- Four of these carry a mist outlet on a robot's thin plastic roof, so that the roof itself bears no load.
- Below: a 4.76 mm plate. Above: the 3 mm roof and on it a 6 mm flange. From the plate's top to the roof's underside it is 52.24 mm.
- All three have 4.5 mm holes at x ±32.5, y ±32.5 from the outlet's axis. M4 x 12 screws come from below, M4 x 16 from above.
- Load: about 1 kg of outlet parts, and the twist when someone unscrews the outlet by hand, taken as 10 N m.
- Traces of disinfectant mist.
- 800 a year.

Twist is the real load here. Shared by four posts 46 mm from the axis, 10 N m puts 10/4/0.046 = 54 N sideways on each. Taken as a cantilever 52 mm long, a post of 9.525 mm bar with its M4 hole has 82 mm³ of section, which gives 54 x 52/82 = 34 MPa. 6061-T6 carries that easily and doesn't rust in the mist.

The post is a plain length of bright bar, faced to 52.24 mm so that the roof is clamped without being bent. Its outside needs no machining.

Both ends are tapped M4, 12 mm deep. The lower screw engages 7.2 mm and the upper one 7 mm, so neither touches bottom. Chamfers of 0.5 mm take off the burrs and still leave a bearing ring 8.5 mm across under the soft roof.

The model, in OpenSCAD:

```openscad
// Roof post.

$fn = 96;

WALL = 3;
PLATE = 4.76;
PITCH = 0.7;  // M4
LEAD_IN = 0.5;
CAP_SIDE = 34;
CAP_RISE = 26;
POST_D = 9.525;
POST_LENGTH = CAP_SIDE + CAP_RISE - WALL - PLATE;
THREAD = 4;
eps = 0.01;

// A hole down from z = 0.
module hole(d, depth) {
    translate([0, 0, -depth])
        cylinder(d = d, h = depth + eps);
}

// Blind thread, with the tap drill's run-out below it.
module tapped(m, depth) {
    hole(m, depth);
    hole(m - PITCH, depth + 3 * PITCH);
}

// A length of bar, faced and tapped at both ends.
module round_post(d, length, m) {
    difference() {
        rotate_extrude()
            polygon([
                [0, 0],
                [d / 2 - LEAD_IN, 0],
                [d / 2, LEAD_IN],
                [d / 2, length - LEAD_IN],
                [d / 2 - LEAD_IN, length],
                [0, length]
            ]);
        mirror([0, 0, 1])
            tapped(m, 3 * m);
        translate([0, 0, length])
            tapped(m, 3 * m);
    }
}

round_post(POST_D, POST_LENGTH, THREAD);
```
